- This screw pushes on a shaft's end while a gear puller's jaws draw the part off.
- Datum: the top face of the puller's hub, flat over about 23 mm. The hub is 15.5 mm tall and tapped M14 × 2 right through (core 11.8 mm), with 15 mm countersinks.
- The jaws' toes lie 104 to 106 mm below the datum. At the end of travel, the shaft's end must come level with them.
- Shafts have 60° centre holes, DIN 332 A2.5 or A3.15. The larger is 6.7 mm across at its mouth.
- At least 60 mm of travel with the hub's thread fully engaged, and a positive stop at the bottom.
- Thrust 17.8 kN; torque up to 35 N m from an ordinary metric spanner.
- Often short of grease. 30,000 a year.

Length comes first. Toes at up to 106 mm plus 3.6 mm lost in the centre hole make 109.6 mm, so the screw is 110 mm long below its flange.

The 24 mm flange is the stop. For it to seat, the 5 mm neck beneath must enter the thread's 11.8 mm core, so the neck is 11.6 mm. Thread runs down to 89 mm, which gives about 70 mm of travel at full engagement.

Below it a plain 10 mm nose clears the thread's core. It carries 17,800 / 78.5 = 227 MPa and ends in a 60° cone with a 2.5 mm flat.

A 13 mm hexagon, 18 mm tall, takes the spanner, and the flange keeps the spanner off the hub.

Turning this from 24 mm bar would waste nearly three quarters of it. I head it from 42CrMo4 wire, roll the thread, turn neck, nose and point, then harden and blacken.

The part in CadQuery (millimetres):

```python
"""Forcing screw."""

from math import radians, sqrt, tan
import cadquery as cq

THREAD_D = 14
NECK_D = 11.6  # a thread relief, 1 mm under the rolling blank: it enters the core of the hub's thread, so that the flange is the stop
NECK_L, THREAD_END, SCREW_L = 5, 89, 110
NECK_R = 1  # radius under the flange
NOSE_D, TIP_D, POINT_ANGLE = 10, 2.5, 60  # the point enters a DIN 332 centre hole
POINT_L = (NOSE_D - TIP_D) / 2 / tan(radians(POINT_ANGLE / 2))
LEAD_IN = (THREAD_D - NOSE_D) / 2
FLANGE_D, FLANGE_T, FLANGE_R = 24, 1.5, 0.5
DRIVE_AF, DRIVE_H = 13, 18  # ISO 272 hexagon for a 13 mm spanner
DRIVE_CORNER = DRIVE_AF / sqrt(3)
FOOT_D, FOOT_H = 18, 0.8  # the blend at the hexagon's foot is a round cone, on which the flats stand
HEX_CHAMFER = 30


def hexagon(across_flats, height, chamfer_foot=True):
    """A spanner hexagon standing on z = 0, with chamfered corners."""
    flat, past_corner = across_flats / 2, across_flats * 0.6
    corner = across_flats / sqrt(3)
    drop = (past_corner - flat) * tan(radians(HEX_CHAMFER))
    prism = (
        cq.Workplane("XY")
        .polyline([(corner, 0), (corner / 2, flat), (-corner / 2, flat),
                   (-corner, 0), (-corner / 2, -flat), (corner / 2, -flat)])
        .close()
        .extrude(height)
    )
    envelope = (
        cq.Workplane("XZ")
        .moveTo(0, 0)
        .lineTo(flat, 0)
        .lineTo(past_corner, drop if chamfer_foot else 0)
        .lineTo(past_corner, height - drop)
        .lineTo(flat, height)
        .lineTo(0, height)
        .close()
        .revolve(360, (0, 0, 0), (0, 1, 0))
    )
    return prism.intersect(envelope)


run_out = (THREAD_D - NECK_D) / 2
screw = (
    cq.Workplane("XZ")
    .moveTo(0, -SCREW_L)
    .lineTo(TIP_D / 2, -SCREW_L)
    .lineTo(NOSE_D / 2, POINT_L - SCREW_L)
    .lineTo(NOSE_D / 2, -THREAD_END - LEAD_IN)
    .lineTo(THREAD_D / 2, -THREAD_END)
    .lineTo(THREAD_D / 2, -NECK_L - run_out)
    .lineTo(NECK_D / 2, -NECK_L)
    .lineTo(NECK_D / 2, -NECK_R)
    .tangentArcPoint((NECK_R, NECK_R))
    .lineTo(FLANGE_D / 2 - FLANGE_R, 0)
    .tangentArcPoint((FLANGE_R, FLANGE_R))
    .lineTo(FLANGE_D / 2, FLANGE_T - FLANGE_R)
    .tangentArcPoint((-FLANGE_R, FLANGE_R))
    .lineTo(FOOT_D / 2, FLANGE_T)
    .lineTo(DRIVE_CORNER + 0.1, FLANGE_T + FOOT_H)
    .lineTo(0, FLANGE_T + FOOT_H)
    .close()
    .revolve(360, (0, 0, 0), (0, 1, 0))
    .union(hexagon(DRIVE_AF, DRIVE_H, chamfer_foot=False).translate((0, 0, FLANGE_T)))
)

result = screw
```
